- Ties the lower frame plate of a walking robot's body to the upper one, beside the ring that carries a print head.
- Datum: top face of the lower plate. The upper plate's underside is 184 mm above it.
- Both plates are 5 mm thick and have a 5.5 mm hole on the post's axis for an M5 screw. The lower screw reaches 10 mm past the plate, the upper one 7 mm.
- The post stands on a strip of plate 20 mm wide. A bracket's foot begins 11 mm from the axis.
- Load: the head's 200 N, taken as if one post bore it all.
- Indoors in a closed body, with some dust.
- 10 a year.

The post only has to keep two plates 184 mm apart and pass 200 N between them. I saw it 1 mm over length from 10 mm round 6061 bar, face both ends in the lathe to 184 ± 0.1 mm, and tap both ends M5. The saw alone can miss the length by a few tenths and leave the ends out of square, and the screws would then pull the plates out of flat. Ten millimetres leaves 2.5 mm of wall round the thread and stays 6 mm clear of the bracket's foot. At the tapped end about 59 mm² remains, so 200 N gives 3 MPa; strength doesn't set the diameter.

The threads are 12 mm deep at both ends. That takes the longer screw's 10 mm with room to spare, and the post can go in either way up. Tumbling takes off the burrs.

The model, in CadQuery:

```python
"""Frame post."""

import cadquery as cq

BAND_Z0 = 284
BAND_Z1 = 480
BELLY_T, FRAME_T = 1, 5
FLOOR_Z = BAND_Z0 + 1 + BELLY_T
DECK_Z, ROOF_Z = FLOOR_Z + FRAME_T, BAND_Z1 - FRAME_T
POST_D = 10
THREAD = {3: (0.5, 3.4), 4: (0.7, 4.5), 5: (0.8, 5.5), 6: (1, 6.6), 8: (1.25, 9), 10: (1.5, 11), 12: (1.75, 13.5)}


def tapped(m, thread):
    pitch = THREAD[m][0]
    return round(m - pitch + 0.01, 1), m, thread, thread + 2 * pitch


POST_HOLE = tapped(5, 12)

post = (
    cq.Workplane("XY")
    .circle(POST_D / 2)
    .extrude(ROOF_Z - DECK_Z)
    .faces("<Z")
    .workplane()
    .cboreHole(*POST_HOLE)
    .faces(">Z")
    .workplane()
    .cboreHole(*POST_HOLE)
)

result = post
```
